- The arm of a camera drone: it carries four rotors on a boom, and their wires run inside it.
- Datum: the tube's outer end; distances run inboard along its axis.
- Outer socket: from 0 to 26 mm, with M3 through bolts upright at 13.5 and fore-and-aft at 19.5.
- Inner socket: from 75 to 109 mm, with M3 through bolts fore-and-aft at 81.5 and upright at 87.5.
- Both seats are octagons, 26.1 mm across flats with 6 mm corners, and end in a shoulder.
- Inside: twelve wires of 2.5 mm, two of 2, one of 1.8, and a divider that keeps them off the bolts.
- Load: 107 N of lift, which bends the tube by 8.5 N m at the inner socket's mouth; up to 5.5 N m of twist.
- Radio antennas for 900 MHz and 5.8 GHz work close by.
- Dry outdoor use. Yearly need: 200.

The sockets settle the outside shape, the length of 109 mm and the four cross holes. Wall and material are left to choose.

With a 1.5 mm wall the section modulus is about 847 mm³, so 8.5 N m gives 10 MPa at the inner socket's mouth. The twist adds 5,500 / (2 x 538 x 1.5) = 3.4 MPa. Phenolic laminate bears several times that, costs less than carbon and does not screen the antennas. It is less stiff, but the 49 mm between the sockets bends by only a fraction of a degree.

The same wall leaves 23 mm inside for the wires. Phenolic laminate tube is stocked round, so I order this octagon moulded in long lengths, 26 mm outside and 23 mm inside. I saw it to length and drill it in a jig, with 3.2 mm holes for the M3 bolts. The two bolts at each end stand square to each other, so each end is held both ways.

CAD program (CadQuery, mm):

```python
"""Arm tube. Along -x from the boom's axis."""

import math
import cadquery as cq

BOLT_HOLE = 3.2
TUBE, TUBE_CORNER, TUBE_R = 26, 6, 1.6
TUBE_WALL = 1.5
ARM_FROM, TEE_MOUTH, ROOT_MOUTH, ARM_TO = 19, 45, 94, 128  # along the arm, from the boom's axis
ARM_BOLT_IN, ARM_BOLT_STEP = 6.5, 6


def sin(angle):
    return math.sin(math.radians(angle))


def octagon(across, corner, radius):
    return (
        cq.Sketch()
        .rect(across, across)
        .vertices()
        .chamfer(corner)
        .reset()
        .vertices()
        .fillet(radius)
        .reset()
    )


ARM_BOLTS = [(TEE_MOUTH - ARM_BOLT_IN, -1), (ROOT_MOUTH + ARM_BOLT_IN, 1)]  # the fore-and-aft bolt, and the way to the upright one


def octagon_bar(across, corner, radius):
    return (
        cq.Workplane("YZ", origin=(-ARM_TO, 0, 0))
        .placeSketch(octagon(across, corner, radius))
        .extrude(ARM_TO - ARM_FROM)
    )


def bolt_holes(plane, points):
    return cq.Workplane(plane).pushPoints(points).circle(BOLT_HOLE / 2).extrude(TUBE, both=True)


tube = (
    octagon_bar(TUBE, TUBE_CORNER, TUBE_R)
    .cut(octagon_bar(TUBE - 2 * TUBE_WALL, TUBE_CORNER - 2 * TUBE_WALL * (1 - sin(45)), 1))
    .cut(bolt_holes("XZ", [(-along, 0) for along, way in ARM_BOLTS]))
    .cut(bolt_holes("XY", [(-along - way * ARM_BOLT_STEP, 0) for along, way in ARM_BOLTS]))
)

result = tube
```
